We need the piece that carries the shoulder motor of a palletizing robot and closes the grease room behind it.

Take the turret cheek's outer face as datum. The cheek has a 320 mm bore and twelve M10 threads on a 366 circle; its machined face is 405 across. Inside, the reducer ends 20 mm below the face. Its three gears leave only 28 mm free in the middle.

The motor weighs 27 kg, is 262 mm long and has a 114.3 mm pilot, four M12 on a 200 circle and a 35 mm shaft that reaches 79 mm past its flange. An input gear on the shaft's end goes in between the three gears. Peak motor torque is 79 N m. Grease needs an M8 inlet and an M8 outlet, far apart. Yearly need: 300.

The height follows from the shaft. At 35 mm it cannot enter the 28 mm between the gears, so it must end outside the reducer. With the motor 62 mm above the cheek, the shaft ends 17 mm below the face, 3 mm short of the reducer.

All surfaces are round, so the mount is turned from a ring of 6061-T6. Its spigot and pilot bore are cut in one chucking, which keeps gear and reducer in line. The flange is 392 mm across and 18 mm thick. A hollow neck, 250 mm at its root, rises to a 32 mm thick end plate.

The M12 holes are blind: about 1.7 mm remains below the drill's point, so no grease comes up the threads. The two M8 holes lie 270 mm apart, on opposite sides of the neck, so that new grease has to cross the room.

CAD program (build123d, mm):

```python
"""Shoulder motor mount. Closes the shoulder's grease room"""

import math
from collections import namedtuple
from build123d import *

DRAFT = 1  # degrees
LEAD_IN = 1  # chamfer at the mouth of a bore
SLIP = 0.04  # off the shaft, where it is pushed in by hand
PITCH = {3: 0.5, 4: 0.7, 5: 0.8, 6: 1, 8: 1.25, 10: 1.5, 12: 1.75, 16: 2, 20: 2.5, 24: 2}  # M24 is the fine thread
CORE_HOLE = {3: 2.5, 4: 3.3, 5: 4.2, 6: 5, 8: 6.8, 10: 8.5, 12: 10.2, 16: 14, 20: 17.5, 24: 22}
CLEARANCE = {3: 3.4, 4: 4.5, 5: 5.5, 6: 6.6, 8: 9, 10: 11, 12: 13.5, 16: 17.5, 20: 22}
COUNTERBORE = {5: 10, 6: 11, 8: 15, 10: 18, 12: 20, 16: 26, 20: 33}


def circle_of(place, pcd, count, phase=0):
    return [place * Rot(0, 0, phase + 360 * k / count) * Pos(pcd / 2, 0, 0) for k in range(count)]


Round = namedtuple("Round", "x y r")  # in an outline: the arc about this centre


def outline(*corners, inset=0.0):
    """A face from corners, anticlockwise: (x, y), (x, y, fillet radius) or Round(centre and radius)."""
    spots = [(Vector(c[0], c[1]), c.r if isinstance(c, Round) else 0) for c in corners]
    lines = []
    for (p, r), (q, s) in zip(spots, spots[1:] + spots[:1]):
        way = (q - p).normalized().rotate(Axis.Z, math.degrees(math.asin((r - s) / (q - p).length)))
        out = Vector(way.Y, -way.X)
        lines.append((p + out * (r - inset), q + out * (s - inset), way, out))
    turns = []
    for c, (centre, r), (_, end, u, m), (start, _, v, n) in zip(corners, spots, lines[-1:] + lines, lines):
        angle = math.atan2(u.cross(v).Z, u.dot(v))
        if r:
            turns.append((end, centre + m.rotate(Axis.Z, math.degrees(angle) % 360 / 2) * (r - inset), start))
            continue
        tip, radius = centre - (m + n) * (inset / (1 + m.dot(n))), c[2] if len(c) > 2 else 0
        if not radius:
            turns.append((tip, None, tip))
            continue
        radius = max(radius - math.copysign(1, angle) * inset, 2 if inset else radius)
        leg = radius * math.tan(abs(angle) / 2)
        turns.append((tip - u * leg, tip + (v - u).normalized() * (math.hypot(radius, leg) - radius), tip + v * leg))
    edges = []
    for (a, middle, b), following in zip(turns, turns[1:] + turns[:1]):
        edges += [Edge.make_three_point_arc(a, middle, b)] if middle is not None else []
        edges += [Edge.make_line(b, following[0])] if (b - following[0]).length > 1e-6 else []
    return Face(Wire(edges))


def box(x0, x1, y0, y1, r=0):
    return [(x0, y0, r), (x1, y0, r), (x1, y1, r), (x0, y1, r)]


PLANES = {"x": lambda at: Plane.YZ.offset(at), "y": lambda at: Plane.XZ.offset(-at), "z": lambda at: Plane.XY.offset(at)}


def slab(corners, axis, low, high, edge=0, parting=None, draft=DRAFT, inset=0.0):
    """An outline drawn out along an axis, with draft from the parting if there is one; edge rounds both ends, or (low end, high end)."""
    if parting is None:
        body = Solid.extrude(PLANES[axis](low) * outline(*corners, inset=inset), Vector(**{axis.upper(): high - low}))
    else:
        levels = [low, *([parting] if low < parting < high else []), high]
        body = Solid.make_loft([PLANES[axis](at) * outline(*corners, inset=inset + abs(at - parting) * math.tan(math.radians(draft))).outer_wire() for at in levels], ruled=True)
    for radius, end in zip(edge if isinstance(edge, tuple) else (edge, edge), (0, -1)):
        if radius:
            body = body.fillet(radius, body.faces().sort_by(getattr(Axis, axis.upper()))[end].edges())
    return body


def drum(place, d, low, high, draft=0):
    """A cylinder about a place's z axis; with draft it narrows toward high."""
    if draft:
        return place * Solid.make_cone(d / 2, d / 2 - (high - low) * math.tan(math.radians(draft)), high - low, Plane.XY.offset(low))
    return place * Solid.make_cylinder(d / 2, high - low, Plane.XY.offset(low))


def chamfered(section):
    """The points (r, z) of a turned section whose corners are (d, z) or (d, z, chamfer)."""
    points, out = [Vector(c[0] / 2, c[1]) for c in section], []
    for c, p, before, after in zip(section, points, points[-1:] + points, points[1:] + points[:1]):
        out += [p + (q - p).normalized() * c[2] for q in (before, after)] if len(c) > 2 else [p]
    return [(round(p.X, 4), round(p.Y, 4)) for p in out]


def half_section(section):
    return Plane.XZ * outline(*chamfered(section))


def revolved(corners, place=Location()):
    """A body of revolution from an outline of (r, z, fillet radius)."""
    return place * Solid.revolve(Plane.XZ * outline(*corners), 360, Axis.Z)


Cut = namedtuple("Cut", "kind at d depth more", defaults=[0])  # more: a face's inner diameter, a flat's height, a bore's lead-in, a fork's width, a slot's travel, a thread's drilled depth


def drilled(places, d, depth):
    return [Cut("drill", p, d, depth) for p in places]


def sunk(places, d, depth):
    return [Cut("sink", p, d, depth) for p in places]


def tapped(places, size, depth, drill=0):
    return [Cut("tap", p, size, depth, drill or depth + 3 * PITCH[size]) for p in places]


def cleared(places, size, depth, head=0):
    """Clearance holes through depth, counterbored for the head."""
    return drilled(places, CLEARANCE[size], depth + 1) + (sunk(places, COUNTERBORE[size], head) if head else [])


def cutter(c):
    r, point = c.d / 2, math.tan(math.radians(31))
    if c.kind in ("face", "back face"):
        return drum(c.at, c.d, 0, c.depth + 0.5)
    if c.kind == "rim":
        return revolved(box(c.more / 2, r, 0, c.depth + 0.5), c.at)
    if c.kind == "slot":
        return c.at * slab([Round(c.more / 2, 0, r), Round(-c.more / 2, 0, r)], "z", -c.depth, 1)
    if c.kind == "flat":
        return c.at * slab(box(-r, r, -c.more / 2, c.more / 2), "z", 0, c.depth + 0.5)
    if c.kind == "back lead":
        side = [(0, -c.depth * math.sqrt(3)), (r, -c.depth * math.sqrt(3)), (r + c.depth, 0), (0, 0)]
    elif c.kind in ("bore", "line") and c.more:
        side = [(0, -c.depth), (r, -c.depth), (r, -LEAD_IN), (r + LEAD_IN, 0), (0, 0)]
    elif c.kind == "tap":
        core = CORE_HOLE[c.d] / 2
        side = [(0, -c.more - core * point), (core, -c.more), (core, -c.depth), (r, -c.depth), (r, 1), (0, 1)]
    else:
        side = [(0, -c.depth - r * point * (c.kind in ("drill", "ream"))), (r, -c.depth), (r, 1), (0, 1)]
    return revolved(side, c.at)


def machine(cuts):
    """Takes the features off the part that is being built: faces, then bores, then holes."""
    for kinds in (("face", "rim", "back face"), ("flat",), ("bore", "slot"), ("line", "back lead"), ("sink",), ("drill", "ream", "tap")):
        if tools := [cutter(c) for c in cuts if c.kind in kinds]:
            add(tools, mode=Mode.SUBTRACT)


Reducer = namedtuple("Reducer", "name ratio flange_d body_d carrier_d bore flange height case_bolts carrier_bolts gears grams")
RV2 = Reducer("cycloidal reducer RV-450E-155", 155, 370, 320, 290, 40, (65, 105), 140, (345, 24, 12, 7.5), (240, 12, 16, 15), (62, 48, 119), (22000, 43000, 900))
Motor = namedtuple("Motor", "name square corner_d pilot pcd bolt shaft shaft_l end_thread key flange_t lengths socket grams")
LARGE = Motor("AC servomotor 5 kW 400 V 31.8 N m with 24 V brake of 45 N m, absolute encoder and oil seal", 180, 230, 114.3, 200, 12, 35, 79, (10, 22), (10, 20.5), 18, (180, 225, 262), 40, (15500, 6500, 4200, 600))


def bolts_of(place, pattern):
    pcd, count, _, phase = pattern
    return circle_of(place, pcd, count, phase)


def motor_bolts(place, motor):
    return circle_of(place, motor.pcd, 4, 45)


MOUNT2_BOLTS = (366, 12, 10, 0)
MOUNT2_H = 62
MOUNT2_SECTION = [(300, -8, 1), (RV2.body_d - SLIP, -8, 1), (RV2.body_d - SLIP, 0), (392, 0, 1), (392, 18, 2), (250, 18), (236, MOUNT2_H, 2), (LARGE.pilot, MOUNT2_H, 1), (LARGE.pilot, 30), (200, 30), (224, 2), (300, 2)]
GREASE2, VENT2 = Pos(0, -135, 18), Pos(0, 135, 18)
MOUNT2_CUTS = cleared(bolts_of(Pos(0, 0, 18), MOUNT2_BOLTS), 10, 18) + tapped(motor_bolts(Pos(0, 0, MOUNT2_H), LARGE), 12, 22) + tapped([GREASE2, VENT2], 8, 19)
section = MOUNT2_SECTION
cuts = MOUNT2_CUTS

with BuildPart() as piece:
    revolve(half_section(section), Axis.Z)
    machine(cuts)

result = piece.part
```
